A sliding bolt that holds a bait boat's hopper doors needs a floor, side guides, end stops and a seat for its spring. Measure from the mounting face above this part, the bolt's centreline and its front end when out. The bolt is 12 mm wide and 3.65 mm high, with a head 16.4 mm wide and 6.7 mm high over its front 3.4 mm; it moves 6 mm forward. Its spring, 6 mm across and 10.8 mm long as fitted, pushes aft on the head with up to 3.3 N. Loaded by the doors, the bolt presses this part's after edge with 7 N. A crank's disc turns 4.2 mm above the face, 9.5 mm to starboard and 10 mm aft. Screws of 2.9 mm enter 14 mm aft, 23.8 to starboard and 15.8 to port. The pocket above, 7 mm high, starts 13 mm forward and runs 19 to starboard, 11 to port. A rib in it, 11 mm wide, hangs down to 3.95 mm above the face, 19.7 to 21.7 mm aft, and keeps the bolt down. Spray reaches it; 4,000 a year.

All of the bolt's guiding, but for the rib above it, can go on one removable piece, so bolt and spring are laid in it and go up together. It is injection moulded in ABS: a 2 mm plate, 48.6 x 36.5 mm, with everything standing on its upper side, free of undercuts.

Two guides 1.8 mm thick leave the bolt 0.25 mm each side. Their front ends catch its wide head and stop it when out. They rise 4.1 mm, so the starboard one also carries the crank's disc, 0.1 mm above it.

Ahead of the bolt, a U-shaped block holds the spring in a slot 6.7 mm wide and backs it at 10.8 mm. Its two arms end 6 mm ahead of the head and form the other stop, so the spring is never crushed solid. Two 3.2 mm holes take the screws.

The part in CadQuery (millimetres):

```python
"""Latch cover, drawn where it lies in the boat: x to port, y aft, z up from the keel.
The mounting face is z = 82, the bolt's centreline x = 0, and its front end when out y = -66."""

import math
import cadquery as cq

ROOF_Z = 82
HOPPER_FRONT = -37.5
WELL_GAP = 5.4
WELL_FRONT = HOPPER_FRONT - WELL_GAP
BOLT_TAIL = -66
BOLT_HALF = 6
BOLT_TOP = 85.7
BOLT_TRAVEL = 6
POCKET, POCKET_Z = (-19, 11, -79), 89
COVER_SCREWS = [(-23.8, -52), (15.8, -52)]
DRAFT = 0.5

CRANK_Z = BOLT_TOP + 0.5
SPRING_D, SPRING_SEAT = 6, POCKET[2] + 2.2
SPRING_WAY = SPRING_D / 2 + 0.35

left, right = (x for x, y in COVER_SCREWS)
guide, front = BOLT_HALF + 0.25, BOLT_TAIL + 3.4

plate_front, plate_back = POCKET[2] - 2, WELL_FRONT - 1.6
cover = (
    cq.Workplane("XY", origin=((left + right) / 2, (plate_front + plate_back) / 2, ROOF_Z - 2))
    .rect(right - left + 9, plate_back - plate_front)
    .extrude(2)
    .edges("|Z")
    .fillet(3)
)

# guides, whose front ends stop the bolt; the starboard one also carries the crank
guide_back = WELL_FRONT - 2
guides = (
    cq.Workplane("XY", origin=(0, (front + guide_back) / 2, ROOF_Z))
    .pushPoints([(side * (guide + 0.9), 0) for side in (-1, 1)])
    .rect(1.8, guide_back - front)
    .extrude(CRANK_Z - 0.1 - ROOF_Z, taper=DRAFT)
)

# the spring's seat and the bolt's other stop
seat_front, seat_back = POCKET[2] + 0.6, BOLT_TAIL - BOLT_TRAVEL
seat = (
    cq.Workplane("XY", origin=(0, (seat_front + seat_back) / 2, ROOF_Z))
    .rect(2 * (SPRING_WAY + 1.6), seat_back - seat_front)
    .extrude(POCKET_Z - 1.5 - ROOF_Z, taper=DRAFT)
)

# the spring's way, widening upwards
way_length, way_height = BOLT_TAIL - SPRING_SEAT, POCKET_Z - ROOF_Z
widening = 2 * way_height * math.tan(math.radians(DRAFT))
spring_way = (
    cq.Workplane("XY", origin=(0, (SPRING_SEAT + BOLT_TAIL) / 2, ROOF_Z))
    .rect(2 * SPRING_WAY, way_length)
    .workplane(offset=way_height)
    .rect(2 * SPRING_WAY + widening, way_length + widening)
    .loft(ruled=True)
)

screw_holes = (
    cq.Workplane("XY", origin=(0, 0, ROOF_Z - 3))
    .pushPoints(COVER_SCREWS)
    .circle(3.2 / 2)
    .extrude(4)
)

result = cover.union(guides).union(seat).cut(spring_way).cut(screw_holes)
```
